In a robot's wrist gearing, this countershaft takes torque from an 88-tooth wheel and drives the output wheel. Heights count from the inner face of the lower bearing. Both roller bearings are 25 × 52 × 15 mm, and their inner faces are 63 mm apart. The output wheel has 71 teeth of module 3 with a profile shift of -0.4, spans 3 to 39 mm, and turns 133.5 mm away. The driving wheel's 45 mm bore spans 40 to 60 mm, and has a keyway for a key of 8 × 7 × 14 mm with its middle at 50 mm, which sets the wheel's angle on the shaft. The torque peaks at 456 N m and reverses, and no play is allowed between shaft and wheel. Everything runs in oil. Two go into each robot, 3,000 a year.

The centre distance gives an 18-tooth pinion, shifted by +0.4. Its root is only 48.9 mm across, so it is cut on the shaft itself; a separate ring on a 45 mm shaft would have a rim of only 2 mm. The tooth force is 456 N m / 27 mm = 17 kN, which calls for 38 mm of face in case-hardened 16MnCr5.

The driving wheel rests against the pinion's end, on a seat of 45.09 mm. A key would work loose under reversing torque, so the press fit drives alone. Its 0.09 mm gives about 195 MPa of pressure, which holds some 840 N m at a friction of 0.08. The 8 mm key slot, 4 mm deep, only clocks the wheel.

Journals of 25.015 mm grip the bearings' inner rings, against 31 mm shoulders. The shaft is turned, slotted, hobbed and hardened. The three seats are ground next, and the flanks last, true to the seats.

The model, in build123d:

```python
"""Second shaft. The inner face of the lower bearing lies at z = 20, so every height here is 20 more than in the brief."""

import math
from collections import namedtuple
from build123d import *

up = lambda x, y, z: Location((x, y, z))
down = lambda x, y, z: Plane((x, y, z), (1, 0, 0), (0, 0, -1)).location
near = lambda x, y, z: Plane((x, y, z), (1, 0, 0), (0, -1, 0)).location
far = lambda x, y, z: Plane((x, y, z), (1, 0, 0), (0, 1, 0)).location
fore = lambda x, y, z: Plane((x, y, z), (0, 1, 0), (-1, 0, 0)).location
aft = lambda x, y, z: Plane((x, y, z), (0, 1, 0), (1, 0, 0)).location
lift = lambda z: Pos(0, 0, z)
polar = lambda r, angle: (r * math.cos(math.radians(angle)), r * math.sin(math.radians(angle)))
box_of = lambda u0, u1, v0, v1, r=0: [(u0, v0, r), (u1, v0, r), (u1, v1, r), (u0, v1, r)]
Bore = namedtuple("Bore", "at d depth inner cored lead keep fine", defaults=(0, False, 0, 0, False))  # inner: no metal inside it; keep: a spigot that stays; fine: bored to IT6
Flat = namedtuple("Flat", "at corners high cutter")  # a milled face, with the cutter's radius in its corners
Hole = namedtuple("Hole", "at d depth size pitch thread reamed fixture point spot", defaults=(0, 0, 0, False, False, 0, False))  # point: the depth of the drill's cone, where it is drawn; spot: a flat floor
Undercut = namedtuple("Undercut", "at d depth")  # a groove in the wall of a bore, or a recess behind it
Gear = namedtuple("Gear", "module teeth low high shift thinned", defaults=(0, 0.1))  # shift: of the profile, in modules; thinned: each tooth, for play
Ring = namedtuple("Ring", "bore outer width")
Countershaft = namedtuple("Countershaft", "place bearing shoulder seat key eccentric")  # place: counted from the output; key: its height; shoulder, seat and eccentric are diameters
LEAD_IN = 0.8
journal_d = lambda ring: ring.bore + (0.015 if ring.bore < 50 else 0.03)  # m5 to n6, for its inner ring
REAMING, REAMER_SHORT = 0.3, 0.6  # stock on the diameter, and how far a reamer stops short of the drill
WORLD = Location()
SHIFT = 0.4
SET_PLAY = 0.04
SECOND_PINION = Gear(3, 18, 22, 60, SHIFT, SET_PLAY / 2)
TRAIN_FLOOR = 20
TRAIN_LID = 83
KEY_WIDTH, KEY_HEIGHT, KEY_LENGTH, KEY_SUNK = 8, 7, 14, 4  # DIN 6885 A
tip = lambda gear: gear.module * (gear.teeth / 2 + 1 + gear.shift)
SECOND_BEARING = Ring(25, 52, 15)
SECOND = Countershaft(1, SECOND_BEARING, 31, 45, 70, 60)
SECOND_PRESS = 0.09


def winding(corners):
    """1 if the corners run anticlockwise, else -1."""
    return 1 if sum(a[0] * b[1] - a[1] * b[0] for a, b in zip(corners, corners[1:] + corners[:1])) > 0 else -1


def outline(plane, corners):
    """A sketch through corners (u, v) or (u, v, radius)."""
    with BuildSketch(plane) as sketch:
        Polygon(*[corner[:2] for corner in corners[::winding(corners)]], align=None)
        for u, v, *radius in corners:
            if radius and radius[0]:
                fillet(sketch.vertices().sort_by_distance((u, v, 0))[0], radius[0])
    return sketch.sketch


def pad(at, corners, height, draft=0, edge=0):
    """An outline raised from a place, with draft and a rounded top edge."""
    with BuildPart() as part:
        extrude(outline(Plane.XY, corners), height, taper=draft)
        if edge:
            fillet(part.faces().sort_by(Axis.Z)[-1].edges(), edge)
    return at * part.part


def prism(axis, corners, start, end, draft=0, edge=0):
    """A pad along "x", "y" or "z", from start to end; its corners are given on the other two axes."""
    forward = end > start
    at = {"x": (aft if forward else fore)(start, 0, 0), "y": (far if forward else near)(0, start, 0), "z": (up if forward else down)(0, 0, start)}[axis]
    hand = 1 if forward != (axis == "y") else -1
    return pad(at, [(u, hand * v, *r) for u, v, *r in corners], abs(end - start), draft, edge)


def turned(profile, at=WORLD):
    """A profile of (radius, height) or (radius, height, fillet), revolved about the place's z."""
    with BuildPart() as part:
        revolve(outline(Plane.XZ, profile), Axis.Z)
    return at * part.part


def disc(at, d, low, high):
    return at * lift(low) * Solid.make_cylinder(d / 2, high - low)


def teeth(gear, hub):
    """A rim, from the hub's radius out, with 20 degree involute teeth, one of them on +x."""
    m, angle = gear.module, math.radians(20)
    pitch = m * gear.teeth / 2
    base, root, step = pitch * math.cos(angle), pitch - (1.25 - gear.shift) * m, 360 / gear.teeth
    involute, thick = lambda a: math.tan(a) - a, m * (math.pi / 2 + 2 * gear.shift * math.tan(angle)) - gear.thinned
    half = lambda r: math.degrees(thick / (2 * pitch) + involute(angle) - involute(math.acos(min(1, base / r))))
    start = math.hypot(base, pitch * math.sin(angle) - (1 - gear.shift) * m / math.sin(angle))  # where the hob's straight flank ends
    land, edges = step / 2 - math.degrees(0.15 * m / pitch), []
    for k in range(gear.teeth):
        point = lambda r, a: Vector(*polar(r, k * step + a), gear.low)
        for side in (-1, 1):
            edges.append(Edge.make_spline([point(r, side * half(r)) for r in (start + (tip(gear) - start) * share for share in (0, 0.08, 0.28, 0.6, 1))]))
            edges.append(Edge.make_bezier(point(start, side * half(start)), point(root, side * min(half(root), 0.98 * land)), point(root, side * land)))
        edges.append(Edge.make_three_point_arc(*[point(tip(gear), side * half(tip(gear))) for side in (-1, 0, 1)]))
        edges.append(Edge.make_line(point(root, land), point(root, step - land)))
    return Solid.extrude(Face(Wire(edges), [Wire.make_circle(hub, Plane.XY.offset(gear.low))]), (0, 0, gear.high - gear.low))


def keyway(width, reach, low, high):
    return prism("z", box_of(0, reach, -width / 2, width / 2), low, high)


def removed(cut):
    """The metal that one feature takes away."""
    if isinstance(cut, Flat):
        c = cut.corners
        return pad(cut.at, [(*here, cut.cutter / 2 * (winding([before, here, after]) == winding(c))) for before, here, after in zip(c[-1:] + c, c, c[1:] + c[:1])], cut.high + 0.5)
    if isinstance(cut, Undercut):
        return disc(cut.at, cut.d, -cut.depth, 0)
    r = cut.d / 2
    if isinstance(cut, Hole):
        mouth = [(cut.size / 2, 0), (cut.size / 2, -cut.thread), (r, -cut.thread)] if cut.size else [(r, 0)]
        floor = [(r - REAMING / 2, -cut.depth), (r - REAMING / 2, -cut.depth - REAMER_SHORT)] if cut.point and cut.reamed else []
        return turned([(0, 0), *mouth, (r, -cut.depth), *floor, (0, -cut.depth - cut.point)], cut.at)
    mouth = [(r + cut.lead, 0), (r, -cut.lead)] if cut.lead else [(r, 0)]
    return turned([(cut.keep / 2, 0), *mouth, (r, -cut.depth), (cut.keep / 2, -cut.depth)], cut.at)


def machine(cuts):
    """Takes the features out of the piece that is being built: faces first, then bores, then holes."""
    for kind in (Flat, Bore, Undercut, Hole):
        if solids := [removed(cut) for cut in cuts if isinstance(cut, kind)]:
            add(solids, mode=Mode.SUBTRACT)


def pin_profile(*steps):
    """A solid pin of (diameter, from, to) steps, with a lead-in at each end; a cone joins steps that stand apart."""
    points = list(dict.fromkeys((d / 2, z) for d, low, high in steps for z in (low, high)))
    (r0, z0), (r1, z1) = points[0], points[-1]
    return [(0, z0), (r0 - LEAD_IN, z0), (r0, z0 + LEAD_IN), *points[1:-1], (r1, z1 - LEAD_IN), (r1 - LEAD_IN, z1), (0, z1)]


def hobbed(profile, gear, cuts=(), key=None):
    """A turned blank with its teeth; key: width and reach of a broached keyway."""
    hub = tip(gear) - 2.5 * gear.module
    with BuildPart() as wheel:
        revolve(outline(Plane.XZ, [(min(r, hub), z) for r, z in profile]), Axis.Z)
        if key:
            add(keyway(*key, min(p[1] for p in profile), max(p[1] for p in profile)), mode=Mode.SUBTRACT)
        machine(cuts)
        add(teeth(gear, hub))
    return wheel.part


def shaft_profile(s, *steps):
    d, width = journal_d(s.bearing), s.bearing.width
    return pin_profile((d, TRAIN_FLOOR - width, TRAIN_FLOOR), (s.shoulder, TRAIN_FLOOR, TRAIN_FLOOR + 2), *steps, (s.shoulder, TRAIN_LID - 2, TRAIN_LID), (d, TRAIN_LID, TRAIN_LID + width))


key_at = lambda s: Plane((s.seat / 2 - KEY_SUNK, 0, s.key), (0, 0, 1), (1, 0, 0)).location
SECOND_SHAFT = shaft_profile(SECOND, (2 * tip(SECOND_PINION), SECOND_PINION.low, SECOND_PINION.high), (SECOND.seat + SECOND_PRESS, SECOND_PINION.high, TRAIN_LID - 4), (SECOND.seat - 1.5, TRAIN_LID - 2, TRAIN_LID - 2))
profile = SECOND_SHAFT
gear = SECOND_PINION
key = key_at(SECOND)

with BuildPart() as shaft:
    add(hobbed(profile, gear))
    with BuildSketch(Plane(key)):
        SlotOverall(KEY_LENGTH, KEY_WIDTH)
    extrude(amount=KEY_HEIGHT, mode=Mode.SUBTRACT)

result = shaft.part
```
